Torque from a holding brake, 4.7 N·m either way, reaches the motor shaft through this part. It sits on a 21.98 mm shaft seat with a 6 × 6 × 14 mm key that stands 2.5 mm out of the shaft, between a shaft collar and a circlip 17 mm apart. A phenolic friction disc, 5 mm thick, has to slide along it freely by a few tenths of a millimetre; the disc has a 28.08 mm square hole with 3 mm corner radii. Measured from the collar, the disc reaches from 0.5 mm in front to 4.5 mm behind. A fixed plate with a 36 mm bore lies directly behind the disc. At assembly the disc comes on from the collar side, inside the finished brake. Build rate: 2,000 a year.

A square drives the soft disc on four long flats and still lets it slide. The hub is C45, turned from bar; the square is milled and the keyway broached.

The square is 28 mm across, with 0.08 mm of play to the disc, about 0.24° each way. Its corners are clipped to 34 mm diameter. They clear the disc's corner radii and leave 1 mm inside the fixed plate. Each flat is 19 mm wide, so the full torque puts about 4.7 / (4 × 0.0096) = 122 N on each driving edge.

The keyway points at a corner. There at least 2.1 mm of steel remains round it, and 1.1 mm at the very front, where the lead-in thins it; under a flat it would be 0.2 mm, and the lead-in would cut into the keyway. The front end of the square has a 1 mm lead-in that finds the disc. Behind the square a round collar, 5 mm long, keeps the full diameter.

The model, in build123d:

```python
"""Brake hub. A square with clipped corners, one of them on +x, in front of the hub's own round collar.

z = 0 is the end at the circlip; the front end, z = 17, lies against the shaft collar.
"""

from build123d import *

LEAD_IN = 0.5  # chamfer on both ends of the bore and on the rear rim
KEY_B = 6
KEY_IN_HUB = 2.8
HUB_BORE = 22
HUB_FLATS = 28
HUB_D = 34
HUB_L = 17
HUB_COLLAR = 5
HUB_LEAD_IN = 1


def section(points, rounds=()):
    """Half a section through the axis, from (radius, z) points; rounds: (index of a corner, radius)."""
    with BuildSketch(Plane.XZ) as half:
        with BuildLine():
            Polyline(*points, close=True)
        make_face()
        for k, radius in rounds:
            fillet(half.vertices().sort_by_distance(points[k])[0], radius)
    return half.sketch


def bush(outer, bore, length, edge=LEAD_IN):
    """Half section of a ring with all four edges chamfered."""
    a, b = bore / 2, outer / 2
    return section([(a + edge, 0), (b - edge, 0), (b, edge), (b, length - edge), (b - edge, length), (a + edge, length), (a, length - edge), (a, edge)])


def keyway(bore, width=KEY_B, deep=KEY_IN_HUB):
    with BuildSketch() as way:
        Rectangle(bore / 2 + deep, width, align=(Align.MIN, Align.CENTER))
    return way.sketch


with BuildPart() as hub:
    revolve(bush(HUB_D, HUB_BORE, HUB_L), Axis.Z)
    r, flat = HUB_D / 2, HUB_FLATS / 2
    revolve(section([(r, HUB_L - HUB_LEAD_IN), (r, HUB_L), (r - HUB_LEAD_IN, HUB_L)]), Axis.Z, mode=Mode.SUBTRACT)
    for angle in range(45, 360, 90):
        with BuildSketch(Plane.XZ.rotated((0, 0, angle))):
            Polygon((flat, HUB_COLLAR), (r, HUB_COLLAR), (r, HUB_L), (flat - HUB_LEAD_IN, HUB_L), (flat, HUB_L - HUB_LEAD_IN), align=None)
        extrude(amount=flat, both=True, mode=Mode.SUBTRACT)
    extrude(keyway(HUB_BORE), HUB_L, mode=Mode.SUBTRACT)

result = hub.part
```
